A fingertip slides this control 5 mm toward the middle of a server's front cover to release it, then draws the cover forward by the same grip. From the stem's axis at the front of the recess floor, the floor is 2.5 mm thick and has a slot from x −8 to 3.4, 6.4 mm high, whose inner end stops the stroke; the recess is 23 mm high, and a lock head's edge stands at x −17.5. Behind the floor a slider's D-shaped socket, 6.1 mm across, has its mouth 2.7 mm and its bottom 8.8 mm down, where a 2.9 x 9.5 screw enters through a 1.4 mm web. It must be easy to spot, survive a 100 N thumb push and meet UL 94 V-0, at 20,000 a year.

ABS V-0 can be moulded in dark red, which stands out without paint.

The cap is 17 x 21 mm and 8 mm high, which leaves about 1 mm to the recess walls and 4 mm to the lock head at full stroke. It is hollow to limit sink, with walls mostly of 1.5 mm, and rides 0.4 mm off the floor. The hollow ends 3 mm below the ridge's crest, so the ridge is nearly 3 mm thick there and may still sink; look for this on the first mouldings. At the hollow's upper edge and over the stem's bore the wall thins to about 1.3 mm, so the ABS grade must be rated V-0 at that thickness.

A scoop 4.5 mm deep takes the fingertip. Its wall is only 2° off upright, so it carries the sideways push and gives a hold for drawing the cover forward. The ridge then falls away toward the lock.

The stem is 6 mm across, so its face meets the slot's end after 5 mm. Its D shape enters the socket one way only. It bottoms in the socket, and the screw, in a 2.4 mm cored hole, clamps it there. The 100 N push bends the stem where it enters the socket, so that section needs a test.

The part in FreeCAD (millimetres):

```python
"""Button.

Drawn with z forward and x away from the lock. The origin is on the stem's axis at the cap's underside,
0.4 mm in front of the recess floor.
"""

from math import asin, cos, pi, radians, sin, tan

import FreeCAD as App
import Part
from FreeCAD import Vector

ROOT_R = 0.5
RIB_DRAFT = 0.5
PLAY = 0.2  # between moulded faces that slide
WELL_Z = 24
PIN_Z = 14
BUTTON_L = 17
BUTTON_W = 21
BUTTON_R = 2.5
NOSE_BULGE = 2.5
SCOOP_X = 10
SCOOP_R = 14
BUTTON_H, BUTTON_WALL, BUTTON_DRAFT, SCOOP_DEEP, RIDGE_W, RIDGE_SLOPE = 8, 1.5, 2, 4.5, 2, 40
BUTTON_Z = WELL_Z + 2 * PLAY  # clear of the recess floor
STEM = 6
STEM_BORE_L = 11.4
WEB_T = 2.4
WEB_Z = PIN_Z + WEB_T / 2
PILOT_D = 2.4


def lean(depth, angle):
    """How far a drafted wall moves over that depth."""
    return depth * tan(radians(angle))


def outline_wire(arcs, shrink, z):
    """Arcs (x, y, radius, start, end), counterclockwise, joined by straight lines and moved inward by shrink."""
    curves = []
    for x, y, radius, start, end in arcs:
        r = radius - shrink
        curves.append([Vector(x + r * cos(a), y + r * sin(a), z) for a in (start, (start + end) / 2, end)])
    edges = []
    for i, points in enumerate(curves):
        edges.append(Part.Arc(*points).toShape())
        following = curves[(i + 1) % len(curves)][0]
        if points[2].distanceToPoint(following) > 1e-6:
            edges.append(Part.LineSegment(points[2], following).toShape())
    return Part.Wire(edges)


def drafted(arcs, z_start, z_end, angle):
    """A solid on that outline, narrowing from z_start to z_end."""
    shrink = lean(abs(z_end - z_start), angle)
    return Part.makeLoft([outline_wire(arcs, 0, z_start), outline_wire(arcs, shrink, z_end)], True, True)


def stem_outline(size):
    """A D, so that the button goes into its socket one way only."""
    big, small = size / 2 - ROOT_R, 2 * ROOT_R
    right, left = size / 2 - big, size / 2 - small
    return [
        (right, right, big, 0, pi / 2),
        (-left, left, small, pi / 2, pi),
        (-left, -left, small, pi, 3 * pi / 2),
        (right, -right, big, 3 * pi / 2, 2 * pi),
    ]


def cap_outline(x, y, radius):
    """A rectangle with a bulging nose and rounded corners."""
    nose_r = (y**2 + NOSE_BULGE**2) / (2 * NOSE_BULGE)
    nose_x = nose_r - x
    corner_y = y - radius
    half = asin(corner_y / (nose_r - radius))
    corner_x = nose_x - (nose_r - radius) * cos(half)
    return [
        (x - radius, corner_y, radius, 0, pi / 2),
        (corner_x, corner_y, radius, pi / 2, pi - half),
        (nose_x, 0, nose_r, pi - half, pi + half),
        (corner_x, -corner_y, radius, pi + half, 3 * pi / 2),
        (x - radius, -corner_y, radius, 3 * pi / 2, 2 * pi),
    ]


def lowest(shape):
    """The z of the shape's lowest vertex."""
    return min(vertex.Z for vertex in shape.Vertexes)


def scoop(grow):
    """The fingertip's place; its steep wall takes the push, and lets the finger draw the bezel forward."""
    depth, radius = SCOOP_DEEP + grow, SCOOP_R + grow
    cut = Part.makeCone(radius - lean(depth, BUTTON_DRAFT), radius, depth, Vector(SCOOP_X, 0, BUTTON_H - depth))
    bottom = min(cut.Edges, key=lambda edge: edge.CenterOfMass.z)
    return cut.makeFillet(1 + grow, [bottom])


def button_cap(inset):
    """The button's cap, or the hollow under it, which follows the scoop and ends flat inside the ridge."""
    x, y, crest = BUTTON_L / 2 - inset, BUTTON_W / 2 - inset, SCOOP_R + RIDGE_W
    outline = cap_outline(x, y, BUTTON_R - inset)
    # the ridge falls away toward the lock
    ridge = Part.makeCone(crest + lean(BUTTON_H, RIDGE_SLOPE), crest, BUTTON_H, Vector(SCOOP_X, 0, 0))
    cap = drafted(outline, 0, BUTTON_H - 2 * inset, BUTTON_DRAFT)
    cap = cap.common(ridge).cut(scoop(inset)).removeSplitter()
    if not inset:  # the edges that a finger meets
        sides = [face for face in cap.Faces if lowest(face) < PLAY]
        rim = [edge for face in sides for edge in face.Edges if lowest(edge) > PLAY]
        flat = max(cap.Faces, key=lambda face: face.CenterOfMass.z).Edges
        cap = cap.makeFillet(ROOT_R, rim + flat)
    return cap


reach, floor = BUTTON_Z - WEB_Z, BUTTON_H - SCOOP_DEEP - BUTTON_WALL / 2
stem = drafted(stem_outline(STEM + 2 * lean(floor, RIB_DRAFT)), floor, -reach, RIB_DRAFT)
bore = Part.makeCone(
    PILOT_D / 2, PILOT_D / 2 - lean(STEM_BORE_L, RIB_DRAFT), STEM_BORE_L, Vector(0, 0, -reach)
)

result = button_cap(0).cut(button_cap(BUTTON_WALL)).fuse(stem).cut(bore).removeSplitter()
Part.show(result)
```
